The lower hull of a pool robot joins track units, motor block and brushes, and admits 28 m³/h of dirty water. Measure x from the middle plane, y rearward from midway between the wheels, z from the floor. On both sides, gear shafts need 28 × 7 bearings from x 158, at y ±62.2, z 96.1 and at y −179.7, z 49.8. The first two also need 24 × 5 bearings from x 145. Peak load is about 0.6 kN on the most heavily loaded one. Track units seat at x 161.8, on 4 mm screws at y ±45, z 45 and 157, and have sockets of about 52 bore at y ±132, z 101. Brushes 104 across share the third shaft's axis, out to x 128. The motor block is screwed on from below at x ±131, y −46, 50 and 130; its 5 mm pegs at x ±131, y 38 fix it lengthwise and so set the centres of the first gear stage. The upper body is screwed down onto the nose at z 136, at x ±55, y −185 and x −72.5, y −188.5; the brushes' centre plate hangs under the nose from screws at x 0, y −204 and −193, and a foam float is pushed on behind them at y −151. On both sides, a cheek is held by 4 mm screws at y −150, z 166.5 and at y −20 and 25, z 173, and cable clips by 2.9 mm screws at y −115, −60, 10 and 80, z 155. A filter duct, 215 wide inside from y −117 to −85, drops over the inlet. It works 4 m deep in chlorinated water; we need 6,000 a year.

Everything that meshes hangs on this piece, so the bearing seats must keep their distances without machining. I mould it in 30% glass-filled polypropylene, which is stiff and doesn't mind chlorinated water. One slide on each side forms that side's bosses and bores, so their centres come from a single piece of steel. The seats are 0.08 mm under the bearing's size, for a press fit.

Each track unit locates on two spigots, made as a tube within a tube joined by eight ribs. That gives a 52 mm diameter without a thick lump that would sink. The side walls taper from 4.2 mm at the foot to 2.3 mm at the top.

The front curves over the brushes as a 3 mm hood. Behind it, the 3 mm sole has an inlet of 204 × 22 mm, where 28 m³/h enters at about 1.7 m/s. A low collar round the inlet stands inside the filter duct and guides it into place.

CAD program (build123d, mm):

```python
"""Chassis."""

from math import acos, cos, radians, sin, tan
from build123d import *

WALL = 3
DRAFT = 0.6
PILOT, CLEAR, BOSS = 3.2, 4.4, 8.4  # for 4 mm thread-forming screws
SMALL_PILOT = 2.3
SMALL_BOSS = 6.4
SEAT_GRIP = 0.08
CUT, KEEP = Mode.SUBTRACT, Mode.INTERSECT
SIDES = (1, -1)
UP, DOWN, OUT, IN = (0, 0, 1), (0, 0, -1), (1, 0, 0), (-1, 0, 0)
WHEEL_Y, AXLE_Z = 132, 101
MODULE = 1.75
SMALL_TEETH = 17
RING_TEETH = 97
RING_REACH = MODULE * (RING_TEETH - SMALL_TEETH) / 2
IDLER_DIP, BRUSH_DIP = 4, 47  # degrees below the line of the axles
IDLER_Y, IDLER_Z = WHEEL_Y - RING_REACH * cos(radians(IDLER_DIP)), AXLE_Z - RING_REACH * sin(radians(IDLER_DIP))
BRUSH_Y, BRUSH_Z = -WHEEL_Y - RING_REACH * cos(radians(BRUSH_DIP)), AXLE_Z - RING_REACH * sin(radians(BRUSH_DIP))
STEMS = [(IDLER_Y, IDLER_Z), (-IDLER_Y, IDLER_Z), (BRUSH_Y, BRUSH_Z)]
HUB_X = 145
STEM_BEARING_X = 158
STEM_BEARING = (15, 28, 7)
HUB_BEARING = (15, 24, 5)
KEEPERS = [tuple(Vector(y, z) + (Vector(WHEEL_Y * y / abs(y), AXLE_Z) - Vector(y, z)) * 17.6 / RING_REACH)[:2] for y, z in STEMS]  # a screw and washer over each stem bearing
WEB_X = 161.8
MODULE_SCREWS = [(y, AXLE_Z + rise) for y in (-45, 45) for rise in (-56, 56)]
SOLE_Z = 16
FLOOR_Z = 19
SIDE_X = 144.5
NOSE_Z = 136
BAY = [(-140.3, SOLE_Z), (140.3, SOLE_Z), (142.3, 206), (-142.3, 206)]
BRUSH_ROOM = [(-240, 10), (-126.3, 10), (-127, 74, 54), (-213, 160), (-240, 160)]
ARCH = [(-141.8, 8), (141.8, 8), (140.6, NOSE_Z - WALL, 30), (-140.6, NOSE_Z - WALL, 30)]
SIDE_WALL = [(-214, SOLE_Z, 52), (164, SOLE_Z, 25), (166, 200), (90, 200), (66, 180), (-140, 180, 20), (-168, 162, 20), (-176, 103), (-210.3, 103), (-210.5, 89), (-214, 89)]
INLET = (102, -114, -92)  # half width, front, rear
TRAY_SCREWS = [(131, -46), (131, 50), (131, 130)]
DOWEL_D = 5
TRAY_DOWEL = (131, 38)
CLAMP_Z = 155
CLAMPS = (-115, -60, 10, 80)
NOSE_SCREWS = [(55, -185), (-55, -185), (-72.5, -188.5)]
PLATE_SCREWS = (-204, -193)
CHEEK_X = 150
CHEEK_SCREWS = [(-150, 166.5), (-20, 173), (25, 173)]


def outline(points, axis="z", at=0, grow=0):
    """A closed outline square to an axis, through corners (u, v) or (u, v, radius), moved outward by grow."""
    spot = lambda p: Vector({"x": (at, p.X, p.Y), "y": (p.X, at, p.Y), "z": (p.X, p.Y, at)}[axis])
    flat = [Vector(p[0], p[1]) for p in points]
    sense = 1 if sum(a.cross(b).Z for a, b in zip(flat, flat[1:] + flat[:1])) > 0 else -1
    corners = []
    for k, p in enumerate(flat):
        a, b = (p - flat[k - 1]).normalized(), (flat[(k + 1) % len(flat)] - p).normalized()
        tip = p + Vector(a.Y + b.Y, -a.X - b.X) * (sense * grow / (1 + a.dot(b)))
        if len(points[k]) == 2:
            corners.append([spot(tip)])
            continue
        r, half = max(points[k][2] + (grow if a.cross(b).Z * sense > 0 else -grow), 0.4), acos(a.dot(b)) / 2
        corners.append([spot(q) for q in (tip - a * r * tan(half), tip + (b - a).normalized() * r * (1 / cos(half) - 1), tip + b * r * tan(half))])
    edges = []
    for corner, after in zip(corners, corners[1:] + corners[:1]):
        if len(corner) == 3:
            edges.append(Edge.make_three_point_arc(*corner))
        edges.append(Edge.make_line(corner[-1], after[0]))
    return Wire(edges)


def sketch(points, axis="z", at=0, grow=0):
    return Face(outline(points, axis, at, grow))


def prism(points, axis, start, end, draft=0, grow=0):
    """An outline drawn out along an axis; it shrinks from start to end by the draft."""
    if not draft:
        return Solid.extrude(sketch(points, axis, start, grow), Vector([(end - start) * (k == axis) for k in "xyz"]))
    return Solid.make_loft([outline(points, axis, start, grow), outline(points, axis, end, grow - abs(end - start) * tan(radians(draft)))], True)


def rect(u0, u1, v0, v1, *r):
    return [(u0, v0, *r), (u1, v0, *r), (u1, v1, *r), (u0, v1, *r)]


def whole(half):
    """Both sides of an outline that is given for +x."""
    return [*half, *[(-p[0], *p[1:]) for p in half[::-1]]]


def block(x0, x1, y0, y1, z0, z1, draft=0):
    return prism(rect(x0, x1, y0, y1), "z", z0, z1, draft)


def peg(at, way, d, length, draft=0):
    """A round pin, boss or hole, d across where it starts."""
    plane = Plane(at, z_dir=way)
    return Solid.make_cone(d / 2, d / 2 - length * tan(radians(draft)), length, plane) if draft else Solid.make_cylinder(d / 2, length, plane)


def turned(profile, at=(0, 0, 0), way=UP):
    """A profile of (radius, height) turned about an axis."""
    return Solid.revolve(sketch(profile, "y"), 360, Axis.Z).moved(Plane(at, z_dir=way).location)


def pair(*solids):
    return [*solids, *[s.mirror(Plane.YZ) for s in solids]]


def both(spots):
    return [(side * p[0], *p[1:]) for side in SIDES for p in spots]


def brush_hood(grow):
    return prism(BRUSH_ROOM, "x", -150, 150, grow=grow) & prism(ARCH, "y", -250, -100, grow=grow)


def dowel_hole(x, y, z):
    """Close along the robot, and free across it."""
    r = DOWEL_D / 2 + 0.04
    return prism(rect(x - r - 0.4, x + r + 0.4, y - r, y + r, 2), "z", z, z + WALL)


lip = prism(SIDE_WALL, "x", SIDE_X, CHEEK_X, 1) - prism(SIDE_WALL, "x", SIDE_X - 1, CHEEK_X + 1, -1, -WALL)
half, front, rear = INLET
with BuildPart() as chassis:
    add(prism(BRUSH_ROOM, "x", -150, 150, grow=WALL) & prism(whole([(SIDE_X, SOLE_Z), (SIDE_X, NOSE_Z, 33)]), "y", -250, -100))
    add(prism([(-214, SOLE_Z, 52), (-100, SOLE_Z), (-100, 140), (-209.8, 140), *SIDE_WALL[-3:]], "x", -150, 150), mode=KEEP)
    add(pair(prism(SIDE_WALL, "x", 139, SIDE_X) - prism(BAY, "y", -250, 250)))
    extrude(sketch(rect(-141, 141, -125, -60), at=SOLE_Z), WALL, dir=UP)  # sole
    add(brush_hood(0), mode=CUT)
    add(pair(lip & block(140, 160, -220, -140, 0, 86)))
    add(prism(rect(-half - 2, half + 2, front - 2, rear + 2, 5), "z", FLOOR_Z, FLOOR_Z + 8, 2))  # collar of the inlet
    add(prism(rect(-half, half, front, rear, 3), "z", SOLE_Z - 1, FLOOR_Z + 9, 2, 0.2), mode=CUT)
    add(pair(block(123, 141, -60, -32, FLOOR_Z, FLOOR_Z + WALL), block(123, 141, 32, 140, FLOOR_Z, FLOOR_Z + WALL), block(123, 141, -64, -60, FLOOR_Z - 1, FLOOR_Z + WALL)))
    add([peg((x, y, FLOOR_Z + 1), UP, BOSS, 12, DRAFT) for x, y in both(TRAY_SCREWS)])
    add([peg((x, y, NOSE_Z), DOWN, BOSS + 0.6, 15, DRAFT) for x, y in NOSE_SCREWS])
    add(block(-20, 20, -152.8, -149.2, 99, 140, DRAFT))  # blade for the nose float
    for y in (-WHEEL_Y, WHEEL_Y):  # ribbed bosses that carry the track module
        tube = turned([(23.2, 0), (26, 0), (25.7, 24.5), (23.5, 24.5)], (SIDE_X, y, AXLE_Z), OUT)
        core = turned([(13, 0), (15.6, 0), (15.3, 24.5), (13.3, 24.5)], (SIDE_X, y, AXLE_Z), OUT)
        ribs = [block(14.5, 24.5, -1, 1, 0, 24, DRAFT).moved(Plane((SIDE_X, y, AXLE_Z), z_dir=OUT).location * Rot(Z=45 * k + 22.5)) for k in range(8)]
        add(pair(tube.fuse(core, *ribs)))
    bore, seat, width = STEM_BEARING
    r, face = (seat - SEAT_GRIP) / 2, STEM_BEARING_X + width
    for (y, z), keeper in zip(STEMS, KEEPERS):
        add(pair(peg((SIDE_X, y, z), OUT, 33.2, face - SIDE_X, DRAFT), peg((SIDE_X, *keeper), OUT, 7.6, face - SIDE_X, DRAFT)))
        inner, seated = (HUB_BEARING[1] - SEAT_GRIP) / 2, HUB_X - STEM_BEARING_X
        way_in = [(0, -20), (12.2, -20), (12.5, 0)] if y == BRUSH_Y else [(0, -20), (10.6, -20), (10.7, seated), (inner, seated), (inner, seated + HUB_BEARING[2] - 0.5), (12.6, seated + HUB_BEARING[2]), (12.8, 0)]
        add(pair(turned([*way_in, (r, 0), (r, width - 0.5), (r + 0.5, width), (0, width)], (STEM_BEARING_X, y, z), OUT), peg((face, *keeper), IN, SMALL_PILOT + 0.1, face - SIDE_X + 1, 0.5)), mode=CUT)
    add(pair(*[peg((SIDE_X, y, z), OUT, BOSS + 0.8, WEB_X - SIDE_X, DRAFT) for y, z in MODULE_SCREWS]))
    add(pair(*[peg((WEB_X, y, z), IN, PILOT + 0.1, 16, DRAFT) for y, z in MODULE_SCREWS], *[peg((138, y, z), OUT, CLEAR, 7) for y, z in CHEEK_SCREWS]), mode=CUT)
    add([peg((x, y, FLOOR_Z), UP, PILOT, 10.5) for x, y in both(TRAY_SCREWS)] + [peg((x, y, NOSE_Z), DOWN, PILOT, 12.5) for x, y in NOSE_SCREWS], mode=CUT)
    add([peg((0, y, NOSE_Z + 1), DOWN, CLEAR, 5) for y in PLATE_SCREWS], mode=CUT)
    add(pair(*[peg((SIDE_X, y, CLAMP_Z), OUT, SMALL_BOSS, 6, DRAFT) for y in CLAMPS]))
    add(pair(*[peg((SIDE_X + 6, y, CLAMP_Z), IN, SMALL_PILOT + 0.1, 10, 0.5) for y in CLAMPS], dowel_hole(*TRAY_DOWEL, FLOOR_Z)), mode=CUT)

result = chassis.part
```
